- Covers a lamp on the belly of a children's ride-on robot and spreads its light.
- Datum: midway between two screw holes, on the flat floor of a pocket in the body. u points outward, v up, w forward.
- Pocket floor corners (u, v): (−17, −50), (17, −28), (17, 31), (−17, 31).
- The surround stands about 40 mm ahead of the floor at the inner top corner and 11 mm at the outer bottom corner. The lens must stay below it.
- Screws of 2.9 × 13 mm come from behind at (0, ±19), through 3.6 mm of body wall and circuit board.
- Two blue LEDs sit behind an opening in the floor, at v = ±8.
- Children knock it. It must not splinter or come off from outside.
- 20,000 a year.

A lens within a child's reach has to be clear and tough, which points to polycarbonate rather than acrylic. It is injection moulded in a polished two-plate mould.

It is a hollow cap, open at the back, with 1.8 mm walls. The face slopes from 33 mm deep at the inner top corner to 4 mm at the outer bottom corner. It follows the surround and stays behind it. The slope also keeps the face well ahead of the LEDs, so their light can spread before it reaches the wall.

Seven slanting ribs, 3 mm high and 1.5 mm proud, break the two points of light into bands.

Two 6 mm bosses take the screws from behind, so nothing can be undone from outside. Their cores are 2.45 mm, to suit a 2.9 mm screw in this hard plastic.

The model, in CadQuery:

```python
"""Left lens, drawn in the robot's axes: x = 82 + u, y = -74 - w, z = 654 + v. The front is toward -y."""

import math
import cadquery as cq

DRAFT = 1
WALL = 1.8

LAMP_Y = -74
LENS_BLOCK = [(66, -101, 606.5), (98, -78, 627), (98, -82, 684), (66, -107, 684)]
LENS_PANELS = [([(68, z), (96, z + 2), (96, z + 5), (68, z + 3)], 1.5) for z in range(628, 678, 8)]
BOSS = 6
PILOT = 2.45  # in PC and glass-filled nylon
BOSS_DRAFT = 0.5
LAMP_AT = (82, 654)
LAMP_HOLES = [(0, -19), (0, 19)]
LENS_JOINTS = [(LAMP_AT[0] + u, LAMP_AT[1] + v) for u, v in LAMP_HOLES]
BACK = cq.Vector(0, 1, 0)


def lean(length, angle=BOSS_DRAFT):
    return length * math.tan(math.radians(angle))


def clipped(polygon, normal, limit):
    """What is left of a polygon behind a plane."""
    heights = [p.dot(normal) - limit for p in polygon]
    kept = []
    for k, (p, h) in enumerate(zip(polygon, heights)):
        q, g = polygon[k - 1], heights[k - 1]
        if h * g < 0 and min(abs(h), abs(g)) > 1e-7:
            kept.append(q + (p - q) * (g / (g - h)))
        if h <= 1e-7:
            kept.append(p)
    return kept


def sheet(normal, distance, size=3000):
    plane = cq.Plane(origin=normal * distance, normal=normal)
    corners = [(-size, -size), (size, -size), (size, size), (-size, size)]
    return [plane.origin + plane.xDir * u + plane.yDir * v for u, v in corners]


def trimmed(planes):
    """The solid that lies behind all planes (normal, distance)."""
    faces = []
    for plane in planes:
        polygon = sheet(*plane)
        for other in planes:
            if other is not plane:
                polygon = clipped(polygon, *other)
        polygon = [p for k, p in enumerate(polygon) if (p - polygon[k - 1]).Length > 1e-5]
        if len(polygon) > 2:
            faces.append(cq.Face.makeFromWires(cq.Wire.makePolygon(polygon, close=True)))
    return cq.Workplane(obj=cq.Solid.makeSolid(cq.Shell.makeShell(faces)))


def facets(corners):
    """The front and side planes of a faceted volume, run out to the parting with draft."""
    corners = [cq.Vector(*c) for c in corners]
    rim = sheet(BACK, LAMP_Y)
    for a, b in zip(corners, corners[1:] + corners[:1]):
        out = cq.Vector(b.z - a.z, 0, a.x - b.x).normalized()
        rim = clipped(rim, out, max(p.dot(out) + lean(LAMP_Y - p.y, DRAFT) for p in corners))

    # the convex hull of the corners and the rim, without its back
    points = corners + rim
    planes = {}
    for i, a in enumerate(points):
        for j, b in enumerate(points[:i]):
            for c in points[:j]:
                normal = (b - a).cross(c - a).normalized()
                if normal.y > 0:
                    normal = normal * -1
                heights = [(p - a).dot(normal) for p in points]
                if normal.y < -1e-6 and max(heights) < 1e-6:
                    planes[tuple(h > -1e-6 for h in heights)] = (normal, a.dot(normal))
    return list(planes.values())


def meets(plane, x, z, out=0):
    """The y at which a plane, moved out, stands over a spot."""
    normal, distance = plane
    return (distance + out - normal.x * x - normal.z * z) / normal.y


def facet_at(planes, x, z):
    """The facet over a spot."""
    return max(planes, key=lambda plane: meets(plane, x, z))


def peg(spot, length, d, taper):
    """A round of diameter d at the parting, run to the front and widening by taper degrees."""
    return cq.Solid.makeCone(
        d / 2, d / 2 + lean(length, taper), length, cq.Vector(spot[0], LAMP_Y, spot[1]), cq.Vector(0, -1, 0)
    )


# The filled outer shape
block = facets(LENS_BLOCK)
skin = trimmed(block + [(BACK, LAMP_Y)])
for outline, height in LENS_PANELS:
    normal, distance = facet = facet_at(block, *(sum(c) / len(outline) for c in zip(*outline)))
    corners = [(x, meets(facet, x, z, height), z) for x, z in outline]
    skin = skin.union(trimmed(facets(corners) + [(normal * -1, WALL / 2 - distance)]))

# The hollow inside the skin, open at the parting; the screw bosses are left standing in it
room = trimmed([(n, d - WALL) for n, d in block] + [(BACK, LAMP_Y + 1)])
for spot in LENS_JOINTS:
    room = room.cut(cq.Workplane(obj=peg(spot, 40, BOSS, BOSS_DRAFT)))
lens = skin.cut(room)

# The cored holes in which the screws cut their thread, down to the wall
for x, z in LENS_JOINTS:
    around = [(x + i * PILOT / 2, z + j * PILOT / 2) for i in (-1, 1) for j in (-1, 1)]
    wall_at = max(meets(facet_at(block, *corner), *corner) for corner in around)
    depth = LAMP_Y - (wall_at + 0.8 * WALL)
    lens = lens.cut(cq.Workplane(obj=peg((x, z), depth, PILOT, -BOSS_DRAFT)))

result = lens
```
